Background: the 20 mm aluminium base of a table-top positioner reaches back to its rearmost post as a strip 140 mm wide, with a 50 mm wide window in it. The strip bends too easily. A piece along it is to stiffen it and lead two cable bundles across.

Requirements:
- It stands on the strip's flat top, lengthwise. From the piece's front end, the strip runs 300 mm back.
- Two bundles, each about 12 mm across, cross it 56 and 68 mm behind that front end, about 20 mm above the base. They must not chafe.
- It must return to the same place after removal.
- Indoor use, two a year.

Height gives stiffness most cheaply in mass. A plate 16 mm thick and 178 high has 16 × 178³ / 12 = 7.5 million mm⁴. The strip beside its window has 90 × 20³ / 12 = 60,000. The plate is 295 mm long at its foot, and its rear edge curves in to 205 mm at the top, where little bending is left to carry.

It is milled from 6061-T6 plate. A 32 mm hole, centred 60 mm from the front and 24 mm up, takes both bundles side by side; 1 mm chamfers on both faces spare the cables.

Three M8 threads in the foot, spread over 235 mm, pull it down so that it bends with the base. Two pressed 6 mm dowels between them bring it back to its place.

The part in build123d (millimetres):

```python
"""Side bracket."""

import math
from build123d import *

UP, DOWN = Vector(0, 0, 1), Vector(0, 0, -1)
RIGHT, LEFT = Vector(1, 0, 0), Vector(-1, 0, 0)
BACK, FRONT = Vector(0, 1, 0), Vector(0, -1, 0)
BELOW = (Align.CENTER, Align.CENTER, Align.MAX)
PITCH = {3: 0.5, 4: 0.7, 5: 0.8, 6: 1, 8: 1.25}
TAP_DRILL = {3: 2.5, 4: 3.3, 5: 4.2, 6: 5, 8: 6.8}
DOWEL_FIT = 0.02  # reamed under size to hold a dowel, over size to slip onto it
LEAD_IN = 0.4
FRAME_DOWEL, FRAME_DOWEL_L = 6, 20
POSE = {"X": 0, "Y": 0, "Z": -8}  # each pair's way from mid-stroke
MIDDLE = Vector(*(-POSE[axis] for axis in "XYZ"))  # the platform's shift to the middle of its reach, on which all three pairs are centred
SLIDE = dict(width=12, height=8, waist=10, pitch=25, count=5, sink=4.5, top=13, gap=3,
             carriage_w=27, carriage_l=45.4, block_l=32.4, holes=(20, 20), deep=3.5)
FLANGE_T = 8
BODY_L = 208
AXIS_H = 31
END_T = 14
BLOCK_T = 18
BLOCK_X = BODY_L - BLOCK_T
GUIDE_X = (END_T + BLOCK_X) / 2
SADDLE_L = 98
SADDLE_TOP = 16
SADDLE_X = GUIDE_X + (SADDLE_L - FLANGE_T) / 2  # the nut's flange at mid-stroke
ROD_L = 200
ROD_T = 12
ROD_Z = AXIS_H + SADDLE_TOP
LEG_H = ROD_Z + ROD_T / 2  # of the leg's line of thrust above the actuator's seat
ROD_BAR_T = 9
PAD_H = 20
SEAT = 1  # depth of a locating seat
NECK_H = 13
SOCKET_END = 67
PILOT = 2
NECK_A = SOCKET_END - PILOT + NECK_H  # from the ball out to the second carriage's top
CROSS_BAR_A = NECK_A + SLIDE["top"]  # to the second rail's seat
ROD_BAR_A = CROSS_BAR_A + PAD_H + SLIDE["top"]  # to the first rail's seat
ROD_A = ROD_BAR_A + ROD_BAR_T - SEAT  # to the rod's end
PLATFORM_Z, PLATFORM_L, PLATFORM_W, PLATFORM_H = 232, 156, 126, 152
SPINE_H = 18
STANDOFF = 76
Y_BALL_RISE = 22
PAIRS = {
    "X": dict(out=RIGHT, up=FRONT, spacing=160, bars=-1, sensors=1, bar=Vector(PLATFORM_L / 2 + SPINE_H, 0, PLATFORM_Z)),
    "Y": dict(out=BACK, up=UP, spacing=160, bars=-1, sensors=1, bar=Vector(0, PLATFORM_W / 2, PLATFORM_Z + Y_BALL_RISE)),
    "Z": dict(out=UP, up=LEFT, spacing=140, bars=1, sensors=-1, bar=Vector(0, 0, PLATFORM_Z + PLATFORM_H / 2)),
}
LEGS = {"X1": 1, "X2": -1, "Y1": 1, "Y2": -1, "Z1": -1, "Z2": 1}  # each leg's side of its pair


def seat_of(leg):
    """The plane on which a leg's actuator sits: x toward its motor, z away from the frame."""
    pair = PAIRS[leg[0]]
    across = pair["up"].cross(pair["out"])
    start = STANDOFF + ROD_A + ROD_L - SADDLE_X
    origin = pair["bar"] + MIDDLE + pair["out"] * start + across * (LEGS[leg] * pair["spacing"] / 2) - pair["up"] * LEG_H
    return Plane(origin, x_dir=pair["out"], z_dir=pair["up"])


DECK = seat_of("Y1").origin.Z + SEAT  # the base's top
BRACKET_X, BRACKET_T, BRACKET_Y, BRACKET_L, BRACKET_H = 150, 16, 515, 295, 178
BRACKET_TOP_L, BRACKET_BULGE, BRACKET_R = 205, (266, 95), 12
CABLE_HOLE, CABLE_HOLE_Y, CABLE_HOLE_Z = 32, 575, 234
BRACKET_SCREWS = [(BRACKET_X + BRACKET_T / 2, y, DECK) for y in (540, 660, 775)]
BRACKET_DOWELS = [(BRACKET_X + BRACKET_T / 2, y, DECK) for y in (620, 740)]
BRACKET_AT = Vector(BRACKET_X, BRACKET_Y, DECK)


def moved(points, by):
    return [Vector(p) + by for p in points]


def facing(points, way):
    """A place at each point, its z pointing that way."""
    return [Plane(Vector(p), z_dir=way).location for p in points]


def bore(points, face, d, depth, lead=0):
    """Round holes into a face that looks that way, with a lead-in chamfer."""
    with Locations(*facing(points, face)):
        Cylinder(d / 2, depth, align=BELOW, mode=Mode.SUBTRACT)
        if lead:
            Cone(d / 2, d / 2 + lead, lead, align=BELOW, mode=Mode.SUBTRACT)


def tapped(points, face, m, depth, through=False):
    """Tapped holes; blind ones are drilled three pitches deeper."""
    bore(points, face, m, depth)
    if not through:
        bore(points, face, TAP_DRILL[m], depth + math.ceil(3 * PITCH[m]))


def dowelled(points, face, d, depth, tight, through=False):
    """Reamed holes; blind ones are drilled deeper for the reamer's lead."""
    bore(points, face, d - DOWEL_FIT if tight else d + DOWEL_FIT, depth, LEAD_IN)
    if not through:
        bore(points, face, d - (0.2 if tight else 0.1), depth + 2)


with BuildPart() as bracket:
    with BuildSketch(Plane.YZ):
        with BuildLine():
            Polyline((BRACKET_TOP_L, BRACKET_H), (0, BRACKET_H), (0, 0), (BRACKET_L, 0))
            ThreePointArc((BRACKET_L, 0), BRACKET_BULGE, (BRACKET_TOP_L, BRACKET_H))
        make_face()
        fillet(vertices().group_by(Axis.Y)[-1], BRACKET_R)
    extrude(amount=BRACKET_T, dir=RIGHT)
    for x, face in ((0, LEFT), (BRACKET_T, RIGHT)):
        bore([(x, CABLE_HOLE_Y - BRACKET_Y, CABLE_HOLE_Z - DECK)], face, CABLE_HOLE, BRACKET_T, 1)
    tapped(moved(BRACKET_SCREWS, -BRACKET_AT), DOWN, 8, 22)
    dowelled(moved(BRACKET_DOWELS, -BRACKET_AT), DOWN, FRAME_DOWEL, FRAME_DOWEL_L / 2, tight=True)

result = bracket.part
```
